Two upright rails on the back of a television hang on this part, anywhere from 100 to 300 mm each side of its middle, and must not slide off its ends. Measured from the middle, the rails' hooks drop over a 2 mm edge 79 mm up, reaching 9.5 mm down and 5.5 mm back behind it, and their legs lean on a like edge 79 mm down, while a 6 mm locking screw rises from each rail, its axis 4.5 mm behind the lower edge, and needs a square seat 68.5 mm down; four M6 bolts with 6.4 mm square necks, each with one side facing the middle, hold the part at 28 mm across and 43 mm up and down against a flat bracket 92 mm wide and 108 mm high, and 14 mm is free behind the rest. Each rail brings 245 N, acting 38.5 mm ahead of the edges; 60,000 a year, as light as possible.

With the rails at 300 mm, each twists a long flat part by 245 x 0.0385 = 9.4 N m. I press 2 mm S355MC sheet, 660 x 158 mm, with a 3 mm rib and a 12 mm deep groove along each long edge; plain S355 could crack at the 2 mm bends. I estimate about 1.1 degrees of twist, still to be tested.

The groove's outer wall is also the locking screw's seat. At this depth it keeps about 6 mm of flat between its bends, enough for the screw's tip. The groove reaches 9 mm behind the plate, within the 14.

Tabs bent back at the four corners stop the rails. Square holes of 6.8 mm keep the bolts from turning. Two windows of 204 x 80 mm save 0.5 kg, and raised rims stiffen their edges.

The sheet is blanked, drawn in stages, and pierced last, so that forming doesn't pull the holes out of place.

CAD program (CadQuery, mm):

```python
"""Front plate, lying on its back: y is up, and z = 0 is the back of its flat field."""

from math import atan2, degrees, radians, tan
import cadquery as cq

SIDES = (-1, 1)
BEND_R = 2
LEVEL_ACROSS = 28
LEVEL_UP = 43
LEVEL_BOLTS = [cq.Location((u * LEVEL_ACROSS, v * LEVEL_UP, 0), (0, 0, 1), degrees(atan2(v * LEVEL_UP, u * LEVEL_ACROSS)))
               for u in SIDES for v in SIDES]
NECK = 6.4
NECK_R = 0.5
NECK_HOLE = NECK + 0.4, NECK + 0.4
THIN = 2
PLATE_L, PLATE_H, PAN_L, PAN_H, FIELD_H = 660, 158, 648, 135, 103
RIB_W, RIB_H, RIM_W = 4, 3, 2  # ribs, window rims and lips stand equally far before the field
GROOVE_W, GROOVE_DEPTH = 6, 12  # between rib and lip: it stiffens the plate, and its outer wall seats the locking screws
END_FLANGE_H, END_FLANGE_L = 128, 8
END_BEND_H = 98  # the end flange is relieved where ribs and grooves run out
STOP_TAB_H, STOP_TAB_L = 8, 8
WINDOW, WINDOW_R, WINDOW_AT = (204, 80), 10, 181
LIP_FACE = THIN + RIB_H


def bent(workplane, points, t, r):
    """Section of a sheet, t thick, folded along its middle line with inside radius r."""
    section = workplane.moveTo(*points[0])
    for line in (points, points[::-1]):  # up one face of the sheet and back down the other
        line = [cq.Vector(*p) for p in line]
        runs = [(b - a).normalized() for a, b in zip(line, line[1:])]
        sides = [cq.Vector(-d.y, d.x) * (t / 2) for d in runs]
        start, end = line[0] + sides[0], line[-1] + sides[-1]
        section = section.lineTo(start.x, start.y)
        for i, corner in enumerate(line[1:-1]):
            setback = (r + t / 2) * tan(runs[i].getAngle(runs[i + 1]) / 2)
            a = corner - runs[i] * setback + sides[i]
            b = corner + runs[i + 1] * setback + sides[i + 1]
            section = section.lineTo(a.x, a.y).tangentArcPoint((b.x, b.y), relative=False)
        section = section.lineTo(end.x, end.y)
    return section.close()


def rims(under):
    """Raised fields round both windows, with walls at 45 degrees, as they run so far under the sheet's face."""
    grow = RIM_W + RIB_H - under * tan(radians(22.5))
    outline = (
        cq.Sketch()
        .rect(WINDOW[0] + 2 * grow, WINDOW[1] + 2 * grow)
        .vertices()
        .fillet(WINDOW_R + grow)
    )
    field = cq.Workplane().placeSketch(outline).extrude(RIB_H, taper=45)
    x, y = WINDOW[0] / 2 + 2 * RIB_H, WINDOW[1] / 2 + 2 * RIB_H
    root = cq.selectors.BoxSelector((-x, -y, -0.1), (x, y, 0.1), boundingbox=True)
    rim = (
        cq.Workplane(origin=(0, 0, -THIN))
        .box(WINDOW[0] + 5 * RIB_H, WINDOW[1] + 5 * RIB_H, THIN, centered=(True, True, False))
        .union(field)
        .faces(">Z").edges().fillet(BEND_R + THIN - under)
        .edges(root).fillet(BEND_R + under)
    )
    left, right = [rim.translate((s * WINDOW_AT, 0, THIN - under)) for s in SIDES]
    return left.union(right)


def pan_line(height):
    """Middle line across the front plate: the field, and on each side a rib, a groove and a lip."""
    lip, rib = LIP_FACE - THIN / 2, FIELD_H / 2 + RIB_H
    half = [(FIELD_H / 2, THIN / 2), (rib, lip), (rib + RIB_W, lip),
            (PAN_H / 2 - GROOVE_W, lip - GROOVE_DEPTH), (PAN_H / 2, lip - GROOVE_DEPTH), (PAN_H / 2, lip), (height / 2, lip)]
    return [(-v, w) for v, w in half[::-1]] + half


def end_line(level, tip):
    """Middle line along the front plate, with both ends bent to a tip."""
    end = (PLATE_L - THIN) / 2
    return [(-end, tip), (-end, level), (end, level), (end, tip)]


plate = bent(cq.Workplane("YZ"), pan_line(PLATE_H), THIN, BEND_R).extrude(PAN_L / 2, both=True)

# end flanges
plate = plate.union(
    bent(cq.Workplane("XZ"), end_line(THIN / 2, THIN - END_FLANGE_L), THIN, BEND_R).extrude(END_BEND_H / 2, both=True)
)
for s in SIDES:
    plate = plate.union(
        cq.Workplane(origin=(s * (PLATE_L - THIN) / 2, 0, THIN - END_FLANGE_L))
        .box(THIN, END_FLANGE_H, END_FLANGE_L - THIN - BEND_R, centered=(True, True, False))
    )

# tabs that stop the rails
for s in SIDES:
    plate = plate.union(
        bent(
            cq.Workplane("XZ", origin=(0, s * (PLATE_H - STOP_TAB_H) / 2, 0)),
            end_line(LIP_FACE - THIN / 2, LIP_FACE - STOP_TAB_L), THIN, BEND_R,
        ).extrude(STOP_TAB_H / 2, both=True)
    )

plate = plate.union(rims(0)).cut(rims(THIN))

windows = (
    cq.Workplane()
    .pushPoints([(-WINDOW_AT, 0), (WINDOW_AT, 0)])
    .rect(*WINDOW)
    .extrude(LIP_FACE)
    .edges("|Z").fillet(WINDOW_R)
)
necks = (
    cq.Workplane()
    .pushPoints(LEVEL_BOLTS)
    .rect(*NECK_HOLE)
    .extrude(LIP_FACE)
    .edges("|Z").fillet(NECK_R)
)
plate = plate.cut(windows).cut(necks)

result = plate
```
